The lower leg of an exoskeleton sets its length with a bar, 32 × 16 mm, that slides in an open groove of the shank link. This part closes the groove on the patient's side.

Datum: the knee axis; distances down the link.
- The link's flat begins at 66 mm. It is 66 mm wide to 232, narrows to 56 mm by 248, and ends at 294.
- M4 threads: ±25 mm at 89 and 129; ±22 mm at 240 and 286. A shin bow lies on this part from 74 to 144 and shares the upper four.
- An M3 cap screw 211 down, at +26 mm on one leg and -26 mm on the other, must come out with this part in place. The same part serves both legs.
- At full length only the last 60 mm of groove hold the bar, and 74 N m tips it either way against this part.
- At most 6 mm thick; the leg lies beside it.
- The bar is reset daily.
- 200 a year.

The bar presses near one end or the other of its last 60 mm of support: 74 N m / 40 mm = 1.85 kN. The screw pairs at 240 and 286 mm lie close to both places, so each M4 takes a little under 1 kN.

Between the screws the plate bends. At 4 mm thick, with about 30 mm of its length sharing the load, the stress is near 160 MPa. That is comfortable for 7075 and would leave little margin in a softer sheet alloy.

A flat plate needs only laser cutting and countersinking. Its outline follows the link, from 68 mm below the knee to the tip. All eight screw holes are countersunk, so nothing stands out toward the leg where the heads sit in the plate. Two 6 mm holes let the M3 screw and its head through on either leg. The surface is hard-anodised, because the bar slides on it.

CAD program (build123d, mm):

```python
"""Shank lid. The origin is on the knee axis and y runs up the link, so distances down it are negative; z = 0 is the face toward the leg."""

import math
from build123d import *

LINK_HALF = 33
STEM_Y = -66
SHANK_LINK = 224
END_CAP_T = 8
LID_T = 4
END_BACK = 13
NOSE_END = 294
NOSE_HALF = 28


def grid(us, vs):
    return [(u, v) for u in us for v in vs]


def both(v):
    return (-v, v)


def polar(r, angle, at=(0, 0)):
    return (at[0] + r * math.cos(math.radians(angle)), at[1] + r * math.sin(math.radians(angle)))


NOSE_SCREWS = grid(both(22), (-240, 8 - NOSE_END))
SHIN_Y = -109
ADD = Mode.ADD
CUT = Mode.SUBTRACT


def level(axis, a, b):
    """The sketch plane from which an extrusion fills a to b."""
    return {"x": Plane.YZ.offset(min(a, b)), "y": Plane.XZ.offset(-max(a, b)), "z": Plane.XY.offset(min(a, b))}[axis]


def corner(before, at, after):
    """Start, middle and end of the arc that rounds a corner, and its turn in degrees (left is positive)."""
    a, p, b = (Vector(*q[:2]) for q in (before, at, after))
    coming, going, r = (p - a).normalized(), (b - p).normalized(), at[2] if len(at) > 2 else 0
    turn = math.atan2(coming.cross(going).Z, coming.dot(going))
    reach = r * math.tan(abs(turn) / 2)
    middle = p + (going - coming).normalized() * (r / math.cos(turn / 2) - r) if r else p
    return p - coming * reach, middle, p + going * reach, math.degrees(turn)


def outline(points):
    """The face inside corners (u, v) or (u, v, radius)."""
    arcs = [corner(points[k - 1], p, points[(k + 1) % len(points)]) for k, p in enumerate(points)]
    edges = []
    for last, (start, middle, end, _) in zip(arcs[-1:] + arcs, arcs):
        if (start - last[2]).length > 1e-6:
            edges.append(Edge.make_line(last[2], start))
        if (end - start).length > 1e-6:
            edges.append(Edge.make_three_point_arc(start, middle, end))
    return Face(Wire(edges))


def rectangle(us, vs, r=0):
    return [(us[0], vs[0], r), (us[1], vs[0], r), (us[1], vs[1], r), (us[0], vs[1], r)]


def prism(shape, a, b, axis="z", mode=ADD, taper=0):
    with BuildSketch(level(axis, a, b)) as sketch:
        add(outline(shape) if isinstance(shape, list) else shape)
    extrude(sketch.sketch, abs(b - a), taper=taper, mode=mode)


def block(xs, ys, zs, r=0, mode=ADD):
    prism(rectangle(xs, ys, r), *zs, mode=mode)


def boss(d, a, b, spots=((0, 0),), axis="z", mode=ADD):
    with BuildSketch(level(axis, a, b)) as sketch:
        with Locations(*spots):
            Circle(d / 2)
    extrude(sketch.sketch, abs(b - a), mode=mode)


def holes(d, a, b, spots=((0, 0),), axis="z"):
    boss(d, a, b, spots, axis, CUT)


def countersinks(size, face, inward, spots, axis="z"):
    """Seats for ISO 10642 heads; inward is +1 or -1 along the axis."""
    r = 1.12 * size + 0.1
    for u, v in spots:
        at, way = {"x": ((face, u, v), (inward, 0, 0)), "y": ((u, face, v), (0, inward, 0)), "z": ((u, v, face), (0, 0, inward))}[axis]
        add(Solid.make_cone(r, 1, r - 1, Plane(at, z_dir=way)), mode=CUT)


def paired(spots):
    """Each spot and its mirror image, which has the first coordinate's sign changed."""
    return [(side * y, z) for y, z in spots for side in both(1)]


def lid_screws(length):
    return grid(both(25), (SHIN_Y + 20, SHIN_Y - 20)) + (NOSE_SCREWS if length == SHANK_LINK else grid(both(25), [2 * END_BACK - length]))


def cover_screws(length):
    return [polar(53.5, 210), polar(53.5, 330), (-26, END_BACK - length)]


def nose_outline():
    root = -SHANK_LINK - END_CAP_T
    half = [(LINK_HALF, 4 - SHANK_LINK), (LINK_HALF, root, 10), (NOSE_HALF, root - 16, 10), (NOSE_HALF, -NOSE_END, 3)]
    return half + [(-x, *rest) for x, *rest in half[::-1]]


def lid_features(length):
    block(both(LINK_HALF), (-length, STEM_Y - 2), (0, LID_T), 3)
    holes(4.5, 0, LID_T, lid_screws(length))
    countersinks(4, 0, 1, lid_screws(length))
    holes(6, 0, LID_T, paired(cover_screws(length)[2:]))


with BuildPart() as part:
    prism(nose_outline(), 0, LID_T)
    lid_features(SHANK_LINK)

result = part.part
```
